Soft gripping surface for the tip of a robot thumb, pressed on objects with up to 50 N, some of them oily. Points are in mm from the tip joint's axis: y to the thumb's back, z to the tip.
- Seat: a nearly flat face on the metal segment, from y = 4.3 at z = 16 to y = 4.6 at the tip, z = 37.5.
- Half width of the segment along that face: 9.0 at z = 16, 8.3 at 26, 6.7 at 32, 4 at 36. The pad should meet it flush.
- Pocket in the seat: 5 wide, 2 deep, z = 19 to 28.5, corner radius 2.
- Shoulder at z = 16: below it the metal's palm side lies at y = −9. The metal's inner corner between seat and shoulder has a radius of 1.5.
- The load acts about z = 22, and sideways too.
- A worn pad must be replaceable. 2,000 a year.

Oil decides the rubber: NBR, moulded to shape in one piece.

The pad continues the thumb's outline. At the shoulder its palm side lies at y = −9, level with the metal, so no edge catches there. From there it curves back to a blunt tip, which lets the thumb press at a slant as well as with its flat: leaning 45° onto its palm side, it has about 2 mm of rubber standing beyond the metal. Square on its end it is not soft, since rubber and metal both end at z = 37.5 and the metal touches too. It is solid and 13.3 mm thick at the shoulder, enough rubber to settle round an object's edges.

On the back it follows the seat, and a key fills the 5 × 9.5 mm pocket, 2 mm deep. The pad is bonded. The key sets its position while the adhesive cures, and afterwards helps against sideways and lengthwise pushes. The shoulder backs it toward the wrist. The inner corner at the shoulder is rounded to 1.5 mm.

CAD program (FreeCAD, mm):

```python
"""Thumb tip pad."""

import math

import FreeCAD as App
import Part
from FreeCAD import Vector

TIP_PAD_CORNER = 1.5
KEY_HALF, KEY_DEEP = 2.5, 2  # the pad's key in the segment
THUMB_OUTER_ROWS = [(-9, 8.9, -9.2, 10.3, -1, 2.6), (0, 9.1, -9.2, 10.3, 3.5, 2.6), (16, 9, -9, 9.8, 4.3, 2.5), (26, 8.3, -7, 9.2, 4.4, 2.4), (32, 6.7, -4, 8.1, 4.5, 2.3), (36, 4, 0.2, 6.3, 4.6, 2.2), (37.5, 0.9, 4.1, 5, 4.6, 2)]
THUMB_PAD_START = 16


def last_at(keys, s):
    """Index of the last key that is not past s."""
    return sum(key <= s for key in keys) - 1


def distances(points, across=1, up=1):
    """Running length along the points' first two values, each scaled."""
    run = [0]
    for a, b in zip(points, points[1:]):
        run.append(run[-1] + math.hypot((b[0] - a[0]) * across, (b[1] - a[1]) * up))
    return run


def along(rows, s, keys=None):
    """The row at s, on curves through the rows that never overshoot them."""
    keys = keys or [r[0] for r in rows]
    rates = [[(v - u) / (q - p) for u, v in zip(a, b)] for a, b, p, q in zip(rows, rows[1:], keys, keys[1:])]
    slopes = [rates[0], *([2 * p * q / (p + q) if p * q > 0 else 0 for p, q in zip(a, b)] for a, b in zip(rates, rates[1:])), rates[-1]]
    k = min(max(last_at(keys, s), 0), len(rows) - 2)
    h = keys[k + 1] - keys[k]
    t = (s - keys[k]) / h
    return [(1 + 2 * t) * (1 - t) ** 2 * a + t * (1 - t) ** 2 * h * p + t * t * (3 - 2 * t) * b + t * t * (t - 1) * h * q for a, b, p, q in zip(rows[k], rows[k + 1], slopes[k], slopes[k + 1])]


def half_oval(half, high, n, count):
    """Evenly spaced points on half a superellipse, as fractions of its half width and height."""
    turns = [k * math.pi / 600 for k in range(601)]
    fine = [(math.copysign(abs(math.cos(t)) ** (2 / n), math.cos(t)), math.sin(t) ** (2 / n) if 0 < k < 600 else 0) for k, t in enumerate(turns)]
    run = distances(fine, half, high)
    points = [fine[0]]
    for k in range(1, count):
        s = run[-1] * k / count
        i = last_at(run, s)
        t = (s - run[i]) / (run[i + 1] - run[i])
        points.append(tuple(a + (b - a) * t for a, b in zip(fine[i], fine[i + 1])))
    return [*points, fine[-1]]


def limb(rows, count=26):
    """A smooth solid along z through rows (z, half width, front, back, widest line, fullness)."""
    keys = distances(rows)
    wires = []
    for k in range(count):
        z, half, front, back, mid, n = along(rows, keys[-1] * k / (count - 1), keys)
        oval = half_oval(half, 0.9 * half, n, 12)[:-1]
        points = [Vector(half * u, mid + (back - mid) * v, z) for u, v in oval]
        points += [Vector(-half * u, mid + (front - mid) * v, z) for u, v in oval]
        curve = Part.BSplineCurve()
        curve.interpolate(Points=points[18:] + points[:18], PeriodicFlag=True, Parameters=[float(i) for i in range(25)])
        wires.append(Part.Wire([curve.toShape()]))
    return Part.makeLoft(wires, True, False, False, 8)


def widest_line(rows, start, back=0):
    """Side view of the seam between a pad and its segment, from z = start past the tip."""
    tip = rows[-1]
    stations = [start + (tip[0] - start) * k / 6 for k in range(7)]
    points = [Vector(0, along(rows, z)[4] + back, z) for z in stations]
    slope = (points[-1].y - points[-2].y) / (points[-1].z - points[-2].z)
    points.append(Vector(0, points[-1].y + 3 * slope, tip[0] + 3))
    curve = Part.BSplineCurve()
    curve.interpolate(Points=points)
    return curve


def in_front(line, half, corner=0):
    """All in front of the line, to half on both sides, with its lower corner rounded."""
    a, b = line.StartPoint, line.EndPoint
    top, low = Vector(0, -30, b.z), Vector(0, -30, a.z - 0.4)
    seam = line.toShape()
    end, arc = a, []
    if corner:
        x_axis = Vector(1, 0, 0)
        up = x_axis.cross(a - low).normalize()
        # find where the arc meets the line: its centre is one radius from both sides
        t0, t1 = line.FirstParameter, line.LastParameter
        for _ in range(60):
            t = (t0 + t1) / 2
            inward = x_axis.cross(seam.tangentAt(t)).normalize()
            centre = seam.valueAt(t) + inward * corner
            if (centre - a).dot(up) < corner:
                t0 = t
            else:
                t1 = t
        end = centre - up * corner
        middle = centre - (inward + up).normalize() * corner
        arc = [Part.Arc(end, middle, line.value(t)).toShape()]
        seam = line.toShape(t, line.LastParameter)
    edges = [seam, *(Part.LineSegment(p, q).toShape() for p, q in ((b, top), (top, low), (low, end))), *arc]
    side = Part.Face(Part.Wire(edges))
    side.translate(Vector(-half, 0, 0))
    return side.extrude(Vector(2 * half, 0, 0))


def key_room(rows, start):
    z0, z1 = start + 3, rows[-1][0] - 9
    key = Part.makeBox(2 * KEY_HALF, 40, z1 - z0, Vector(-KEY_HALF, -20, z0))
    key = key.makeFillet(2, [e for e in key.Edges if e.BoundBox.YLength > 1])
    return in_front(widest_line(rows, start, KEY_DEEP), 12).common(key)


def pad_room(rows, start):
    """All that a pad takes from its segment: the palm side, and the pocket for its key."""
    return in_front(widest_line(rows, start), 12, TIP_PAD_CORNER).fuse(key_room(rows, start))


rows = THUMB_OUTER_ROWS
start = THUMB_PAD_START

result = limb(rows).common(pad_room(rows, start))
Part.show(result)
```
